An air-driven acid pump of 8.25 kg stands in a drip tray. This part carries its front end and holds it to two tray studs. Distances run from the front plate's outer face, the pump's centre plane and the tray floor.

- Studs: M8, 58.5 mm to each side, 56 mm in front of the plate. Leave play lengthwise, as two more studs hold the rear.
- Plate: its lower edge is 4 mm above the tray. A pocket in its face is 143 mm wide and reaches 38.5 mm up, with 5.5 mm corner radii. Its depth will be cut to suit the part.
- Two tie rods, 8 mm thick here, pass through 60 mm to each side and 24 mm up. Each presses with 2.75 kN through a 16 mm washer, which must sit level with the plate's face.
- Caps over the rod ends are 23 mm across and stand 32 mm forward.
- Room: 105 mm forward, 230 mm wide.
- Acid fumes and drips.
- 300 a year.

The part has to turn a clamped upright face into a flat sole, so it is one L of 3.04 mm stainless 304, laser-cut and bent once. Bare stainless has no coat that the washers would crush, but it is not proof against every acid: the pump also moves hydrochloric and hydrofluoric acid, and drips and fumes of both eat into 304. Such drips must be rinsed off at once, the film that fumes leave must be rinsed off regularly, and a pitted foot replaced.

The leg is 142 mm wide and 38 mm high, which leaves 0.5 mm of play in the pocket. With the pocket as deep as the sheet, the washers sit level with the plate. Under each, 2,750 N on 137 mm² is 20 MPa. The holes are 9 mm.

The sole reaches 64 mm forward, past the caps, so a 16 mm washer on a stud has 16 mm of free space behind it for a spanner. The slots are 10 mm wide, 18 mm long and open at the front. Each stud stands 10 mm from the inner end, so it can shift either way.

The bend has a 4 mm inside radius and ends 7 mm above the tray, below the caps. The sole widens to 148 mm only 2 mm beyond the bend.

The part in FreeCAD (millimetres):

```python
"""Foot. Stands on z = 0, with its leg at x = 0."""

import math
import FreeCAD as App
import Part
from FreeCAD import Vector

AXIS_Z = 84
PLATE_W = 148
ROD_PITCH = 120
RODS = [(a * ROD_PITCH / 2, b * ROD_PITCH / 2) for b in (1, -1) for a in (-1, 1)]
SLOT_W, SLOT_L, SLOT_PITCH = 10, 18, 117
FOOT_T, FOOT_L, FOOT_BEND_R, FOOT_CORNER_R = 3.04, 64, 4, 2
LEG_W = 142
LEG_H = 38
LEG_R = 5
LEG_STEP = 6
ROD_M = 8
CLEAR = {3: 3.4, 4: 4.5, 8: 9}
TOL = 1e-6


def bend(r):
    """Quarter arc about the bend's centre, from the sole up to the leg."""
    x, z = -FOOT_BEND_R, FOOT_T + FOOT_BEND_R
    d = r * math.sqrt(0.5)
    return Part.Arc(Vector(x, y0, z - r), Vector(x + d, y0, z - d), Vector(x + r, y0, z)).toShape()


def slot(y):
    x0 = -FOOT_L - SLOT_L
    x1 = -FOOT_L + SLOT_L - SLOT_W / 2
    r = SLOT_W / 2
    sides = Part.makePolygon([Vector(x1, y + r, 0), Vector(x0, y + r, 0), Vector(x0, y - r, 0), Vector(x1, y - r, 0)])
    end = Part.Arc(Vector(x1, y - r, 0), Vector(x1 + r, y, 0), Vector(x1, y + r, 0)).toShape()
    return Part.Face(Part.Wire(sides.Edges + [end])).extrude(Vector(0, 0, FOOT_T))


y0 = -LEG_W / 2
bend_z = FOOT_T + FOOT_BEND_R
outer = bend(FOOT_BEND_R + FOOT_T)
inner = bend(FOOT_BEND_R)
bottom = Part.makePolygon([
    Vector(-FOOT_BEND_R, y0, FOOT_T),
    Vector(-LEG_STEP, y0, FOOT_T),
    Vector(-LEG_STEP, y0, 0),
    Vector(-FOOT_BEND_R, y0, 0),
])
top = Part.makePolygon([
    Vector(FOOT_T, y0, bend_z),
    Vector(FOOT_T, y0, LEG_H),
    Vector(0, y0, LEG_H),
    Vector(0, y0, bend_z),
])
side = Part.Wire(bottom.Edges + [outer] + top.Edges + [inner])
leg = Part.Face(side).extrude(Vector(0, LEG_W, 0))
leg = leg.makeFillet(LEG_R, [
    e for e in leg.Edges
    if abs(e.CenterOfMass.z - LEG_H) < TOL and abs(abs(e.CenterOfMass.y) - LEG_W / 2) < TOL
])

sole = Part.makeBox(FOOT_L - LEG_STEP, PLATE_W, FOOT_T, Vector(-FOOT_L, -PLATE_W / 2, 0))
sole = sole.makeFillet(FOOT_CORNER_R, [
    e for e in sole.Edges
    if abs(e.CenterOfMass.x + FOOT_L) < TOL and abs(e.CenterOfMass.z - FOOT_T / 2) < TOL
])
sole = sole.cut([slot(y) for y in (-SLOT_PITCH / 2, SLOT_PITCH / 2)])

foot = leg.fuse(sole).removeSplitter()
foot = foot.cut([
    Part.makeCylinder(CLEAR[ROD_M] / 2, FOOT_T, Vector(0, y, AXIS_Z + up), Vector(1, 0, 0))
    for y, up in RODS[2:]
])

result = foot
Part.show(result)
```
